- Seals a screwed bottom cover to the electronics well of a spraying drone, against splashing water (IP64).
- The well's rim is a hexagon about 140 mm across flats at its middle line and 2.3 mm wide. At each corner it widens into a screw boss about 9 mm across.
- The cover is a flat hexagon, 154 mm across flats.
- Six M3 screws sit at the corners, at radius 80.8 mm. Round each, the cover has a stop 6.6 mm across that holds the two parts 1.4 mm apart.
- Posts for a circuit board stand on the cover within 62 mm of the centre.
- The cover is removed downward for service, and the seal should come with it.
- 3,000 a year.

The stops fix the working height at 1.4 mm. A 2 mm sheet of closed-cell foam is then squeezed by 30 %, which six M3 screws can manage without bowing the cover.

The rim is narrow but its corner bosses are wide, so I make the band 14 mm wide, from 126 to 154 mm across flats. It covers the bosses with some 3 mm to spare on each side, reaches the cover's edge and leaves the board's posts free. The extra width also makes the ring easy to handle and gives the adhesive a good hold on the cover.

Six 6.8 mm holes fit over the stops, which locate the ring while it is stuck down. About 1 mm of boss round each hole still bears on foam, so this is the narrowest part of the seal. The shape is flat and closed, and is cut in one stroke of a steel-rule die from self-adhesive sheet.

The part in CadQuery (millimetres):

```python
"""Cover gasket."""

import math
import cadquery as cq

ARMS = 6
ARM_ANGLES = [360 / ARMS * k for k in range(ARMS)]
WELL = 70
COVER = 77
COVER_GASKET_W = 14
COVER_GASKET_HOLE = 6.8
GASKET = 2


def polar(radius, degrees):
    return radius * math.cos(math.radians(degrees)), radius * math.sin(math.radians(degrees))


def hexagon(apothem):
    return [polar(apothem / math.cos(math.radians(30)), 30 + angle) for angle in ARM_ANGLES]


WELL_BOSSES = hexagon(WELL)

gasket = (
    cq.Workplane("XY")
    .polyline(hexagon(COVER)).close()
    .polyline(hexagon(COVER - COVER_GASKET_W)).close()
    .pushPoints(WELL_BOSSES)
    .circle(COVER_GASKET_HOLE / 2)
    .extrude(GASKET)
)

result = gasket
```
